This shell forms the top, front and sides of a 1U power distribution unit and carries all its contents, including 100 N on the cord gland; 4,000 a year, at most 44.4 mm high and 300 deep. From the front face's bottom centre (x right, y back, z up), the front takes snap-in outlets in 29.9 x 37.5 cut-outs at x -87.5, -28.5, 14, 73, 115.5, 174.5, z 21.8; 6 mm reset holes at x -58, 43.5, 145, z 7.5 and 26.8; an M20 gland, 18.5 over flats, at x -195, z 21.8; and M4 tray screws at x -111, 198, z 12, 34. At z 21.8 the sides, x ±218.5, take M5 clinch nuts at y 26, 67, 108, 149 and, left, an M5 stud at y 215; 5.4 mm standoffs pierce the top at ±8.5, y 55 and ±5.25, y 127 about x -87.5, 14, 115.5, and a sliding base closes the underside.

Everything hangs from this piece, so I fold it from one sheet of 1.2 mm DC01: top, front, two sides and return lips, six bends in all. At 4,000 a year a turret punch and press brake do it without large tools, and powder coat protects it. The outlets' cut-outs end only 1.25 mm from the front's upper and lower bends, inside the mouth of a plain V-die, where their edges would bulge. So I have these two bends made in a die with rotating leaves, which hold the sheet flat right up to the bend; it fits an ordinary press brake.

The front folds down between the sides with a 0.4 mm gap at each corner, so that small bend errors do not make them clash. The lips are 15 mm wide and carry the base, with countersunk holes for ten M3 screws whose heads stay flush underneath. The side lips begin only 105 mm back, which leaves room for the punch that folds the front.

The gland's hole has two flats, so the gland cannot turn when its cap nut is tightened. The tray screws get collars 1.1 mm high, because 1.2 mm of sheet alone holds under two turns of M4. Standoffs, nuts and stud are pressed into plain round holes.

CAD program (CadQuery, mm):

```python
"""Shell."""

import cadquery as cq

W, D, H = 437, 254, 43.6
MID = H / 2
T, R = 1.2, 0.6  # sheet and inside bend radius
BEND = T + R
CORNER_GAP = 0.4
LIP = 15  # return lips that carry the base
LIP_Y, RELIEF = 105, (1.8, 2.5)  # the side lips begin clear of the punch that folds the front
LIP_SCREW = 9  # from the outer face
LIP_HOLE, LIP_SINK = 3.9, 5.6  # for countersunk M3
COLLAR_H = 1.1  # tapped collars
FRONT_W = W - 2 * (T + CORNER_GAP)
CLINCH_HOLE = 6.4
STUD_D = 5
STANDOFF_D = 5.4
STUD_Y = 215
ROW_X, PAIR_PITCH, OUTLET_PITCH = 43.5, 101.5, 59
PAIR_X = [ROW_X + i * PAIR_PITCH for i in (-1, 0, 1)]
OUTLET_X = [x + side * OUTLET_PITCH / 2 for x in PAIR_X for side in (-1, 1)]
BUTTON_Z = (26.8, 7.5)  # upper: left outlet of the pair; lower: right outlet
TRAY_SPAN, TRAY_Z = 309, (12, 34)
TRAY_HOLES = [(ROW_X + side * TRAY_SPAN / 2, z) for side in (-1, 1) for z in TRAY_Z]  # tapped M4 for a cord tray
BASE_SCREWS = ([(ROW_X + (i - 1.5) * PAIR_PITCH, LIP_SCREW) for i in range(4)]
               + [(side * (W / 2 - LIP_SCREW), y) for side in (-1, 1) for y in (120, 180, 240)])
GLAND_X = -195
GLAND_D = 20
GLAND_FLATS = 18.5
GLAND_PLAY = 0.4
BRACKET_FIRST, BRACKET_PITCH = 26, 41
BRACKET_Y = [BRACKET_FIRST + i * BRACKET_PITCH for i in range(6)]
SIDE_Y = BRACKET_Y[:4]  # nuts for the rack brackets, which have six holes each, so that the case can stand further back in the rack
CUTOUT, CUTOUT_R = (29.9, 37.5), 6.2  # ends 1.25 from the front's two bends, which are folded in a die with rotating leaves
BUTTON_HOLE = 6
CARRIER_HOLES = [(side * half, y) for half, y in ((8.5, 55), (5.25, 127)) for side in (-1, 1)]  # behind a left outlet
STANDOFFS = [(x + dx, y) for x in OUTLET_X[::2] for dx, y in CARRIER_HOLES]
LOW = (True, False, False)


def folded(width, height):
    """Angle of bent sheet along X: an upright front with a lip at its foot."""
    return (
        cq.Workplane("YZ", origin=(-width / 2, 0, 0))
        .polyline([(0, 0), (LIP, 0), (LIP, T), (T, T), (T, height), (0, height)])
        .close()
        .extrude(width)
        .edges("|X").edges("<(0,1,1)").fillet(BEND)
        .edges("|X").edges(cq.selectors.NearestToPointSelector((0, T, T))).fillet(R)
    )


side = W / 2 - T / 2

# top and sides with their lips
inside = (
    cq.Workplane("XY", origin=(0, 0, T))
    .box(W - 2 * T, D, H - 2 * T, centered=LOW)
    .edges("|Y").fillet(R)
)
shell = (
    cq.Workplane("XY", origin=(0, BEND, 0))
    .box(W, D - BEND, H, centered=LOW)
    .edges("|Y").fillet(BEND)
    .cut(inside)
    .cut(cq.Workplane("XY").box(W - 2 * LIP, D, MID, centered=LOW))
    .cut(cq.Workplane("XY").box(W, LIP_Y, RELIEF[1], centered=LOW))
)

# ahead of their lips the sides run down to the floor, and on past the front
shell = shell.union(
    cq.Workplane("XY")
    .pushPoints([(-side, 0), (side, 0)])
    .box(T, LIP_Y - RELIEF[0], H - BEND, centered=LOW)
)

# fold from top to front
shell = shell.union(folded(W - 2 * BEND, H - MID).mirror("XY").translate((0, 0, H)))

# front with its lip
shell = shell.union(folded(FRONT_W, H - BEND))

outlets = (
    cq.Workplane("XZ")
    .pushPoints([(x, MID) for x in OUTLET_X])
    .rect(*CUTOUT)
    .extrude(-T)
    .edges("|Y").fillet(CUTOUT_R)
)
buttons = (
    cq.Workplane("XZ")
    .pushPoints([(x, z) for x in PAIR_X for z in BUTTON_Z])
    .circle(BUTTON_HOLE / 2)
    .extrude(-T)
)
shell = shell.cut(outlets).cut(buttons)

# two flats keep the gland from turning
gland = (
    cq.Workplane("XZ", origin=(GLAND_X, 0, MID))
    .circle((GLAND_D + GLAND_PLAY) / 2)
    .extrude(-T)
    .intersect(
        cq.Workplane("XZ", origin=(GLAND_X, 0, MID))
        .rect(GLAND_FLATS + GLAND_PLAY, H)
        .extrude(-T)
    )
)
shell = shell.cut(gland)

collars = (
    cq.Workplane("XZ", origin=(0, T, 0))
    .pushPoints(TRAY_HOLES)
    .circle((4 + T) / 2)
    .extrude(-COLLAR_H)
)
tapped = cq.Workplane("XZ").pushPoints(TRAY_HOLES).circle(4 / 2).extrude(-2 * T)
shell = shell.union(collars).cut(tapped)

clinches = (
    cq.Workplane("YZ")
    .pushPoints([(y, MID) for y in SIDE_Y])
    .circle(CLINCH_HOLE / 2)
    .extrude(W, both=True)
)
stud = cq.Workplane("YZ", origin=(-W / 2, STUD_Y, MID)).circle(STUD_D / 2).extrude(T)
standoffs = (
    cq.Workplane("XY", origin=(0, 0, H))
    .pushPoints(STANDOFFS)
    .circle(STANDOFF_D / 2)
    .extrude(-T)
)
shell = shell.cut(clinches).cut(stud).cut(standoffs)

# base screws, countersunk from below
shell = (
    shell.copyWorkplane(cq.Workplane("YX"))
    .pushPoints([(y, x) for x, y in BASE_SCREWS])
    .cskHole(LIP_HOLE, LIP_SINK, 90, depth=T)
)

result = shell
```
